Four of these contacts (three live, the fourth only to balance the side forces), 600,000 a year, surround the sliding block of a 6 V headlight switch and also hold it in three positions, so that together they resist the hand with 10 to 30 N. The block is 13 mm square and runs along the axis; its faces have V seats every 4 mm, with flanks at 26 degrees to the axis, valleys 5.5 mm and pointed crests 6.5 mm from it, and the contact rests in a valley 15.4 mm above the base's seat for it, the datum. There a 2.5 mm rivet holds it, 14.6 mm from the axis, in a pocket 7.2 mm wide; the most loaded one carries 18 A for hours with greased faces, and an earthed can of 11.5 mm inner radius, whose flange passes over the foot with its underside 3.4 mm above the datum, needs 1 mm of air.

Current and spring force in one strip point to phosphor bronze, 0.5 x 7 mm, from a progressive die. From the riveted foot it turns up beside the block and ends in a nose with an outer radius of 1.5 mm. The legs of the nose stand at 50 degrees to the axis, steeper than the 26 degree flanks, so only the rounded nose touches.

It is drawn as it sits. The die forms it 5 degrees further in, which is 1.3 mm at the nose and gives about 4.8 N. On a crest this rises to 7.7 N, and the root sees 7.7 x 15.2 / 0.29 = 400 MPa, so the strip must be spring hard.

A 0.8 mm slit makes two prongs. Each rests on both flanks, which gives four contact spots. The prongs have 3.1 mm² together; 22 mm of that is 0.85 mΩ, or 15 mV at 18 A. The bends have an inner radius of two thicknesses.

CAD program (OpenSCAD, mm):

```openscad
// Contact finger.
//
// Z runs along the axis from the base's front face; the base's seat for the foot, the brief's datum, is at Z = -4.

$fn = 96;
eps = 0.01;

FOOT_Z = -4;  // the foot's underside
FOOT_W = 7;  // its width
FOOT_R = 14.1;  // the centre of its round end
RIVET_R = 14.6;
RIVET_HOLE = 2.6;
CAN_H = 24.5;
STEP = 4;  // off to parking, and parking to headlamps
SLIDER_W = 13;
SEAT_OFF = 7.4 + 2 * STEP;  // along the slider
FLANK = 26;  // each seat is a V, whose flanks run up to pointed crests half a step away
SEAT_DEPTH = STEP / 2 * tan(FLANK);
FINGER_T = 0.5;
FINGER_BEND = 1;
NOSE_ANGLE = 50;
NOSE_FLANK = 3.5;
TIP_R = 0.5;
SLIT_W = 0.8;  // a finger is forked and lies on both flanks of its seat: four contact spots
SLIT_Z = 0.5;

// End of a leg with a length and a heading.
function leg(start, length, heading) = start + length * [cos(heading), sin(heading)];

NOSE_X = SLIDER_W / 2 - SEAT_DEPTH + (FINGER_BEND + FINGER_T) / cos(FLANK)
    - (FINGER_BEND + FINGER_T / 2) / cos(NOSE_ANGLE);
NOSE = [NOSE_X, FOOT_Z + SEAT_OFF];
KNEE = leg(NOSE, NOSE_FLANK, NOSE_ANGLE - 90);
FINGER_TIP = leg(NOSE, NOSE_FLANK, 90 - NOSE_ANGLE);
FINGER_LINE = [
    [FOOT_R + FOOT_W / 2, FOOT_Z + FINGER_T / 2],
    [KNEE[0], FOOT_Z + FINGER_T / 2],
    KNEE,
    NOSE,
    FINGER_TIP
];

// Unit vector to the left of a heading.
function normal(heading) = [-sin(heading), cos(heading)];

// Points of a line with rounded corners, each a position and a heading.
function rounded(corners, radius) =
    let (
        last = len(corners) - 1,
        headings = [for (i = [0 : last - 1])
            let (d = corners[i + 1] - corners[i]) atan2(d[1], d[0])]
    )
    concat(
        [[corners[0], headings[0]]],
        [for (i = [1 : last - 1])
            let (
                a = headings[i - 1],
                b = headings[i],
                r = sign(b - a) * radius,
                centre = corners[i] + r / cos((b - a) / 2) * normal((a + b) / 2),
                steps = ceil(abs(b - a) / 360 * $fn)
            )
            for (k = [0 : steps])
                let (h = a + (b - a) * k / steps) [centre - r * normal(h), h]],
        [[corners[last], headings[last - 1]]]
    );

// A strip that is bent along a mid-line, with the inner radius bend.
module strip(corners, thickness, bend, width) {
    line = rounded(corners, bend + thickness / 2);
    left = [for (p = line) p[0] + thickness / 2 * normal(p[1])];
    right = [for (i = [len(line) - 1 : -1 : 0]) line[i][0] - thickness / 2 * normal(line[i][1])];

    rotate([90, 0, 0])
        linear_extrude(width, center = true)
            polygon(concat(left, right));
}

// round the corners of the tip
module tip_corners() {
    translate([FINGER_TIP[0], 0, FINGER_TIP[1]])
        rotate([0, NOSE_ANGLE - 90, 0])
            linear_extrude(FINGER_T + 2 * eps, center = true)
                for (side = [0, 1])
                    mirror([0, side])
                        translate([-TIP_R, FOOT_W / 2 - TIP_R])
                            difference() {
                                square(TIP_R + eps);
                                circle(TIP_R);
                            }
}

// round foot with its rivet hole
module foot() {
    linear_extrude(2 * CAN_H, center = true)
        difference() {
            hull()
                for (x = [0, FOOT_R])
                    translate([x, 0])
                        circle(FOOT_W / 2);
            translate([RIVET_R, 0])
                circle(RIVET_HOLE / 2);
        }
}

module slit() {
    rotate([90, 0, 90])
        linear_extrude(FOOT_R)
            hull()
                for (z = [SLIT_Z, CAN_H])
                    translate([0, z])
                        circle(SLIT_W / 2);
}

difference() {
    intersection() {
        strip(FINGER_LINE, FINGER_T, FINGER_BEND, FOOT_W);
        foot();
    }
    tip_corners();
    slit();
}
```
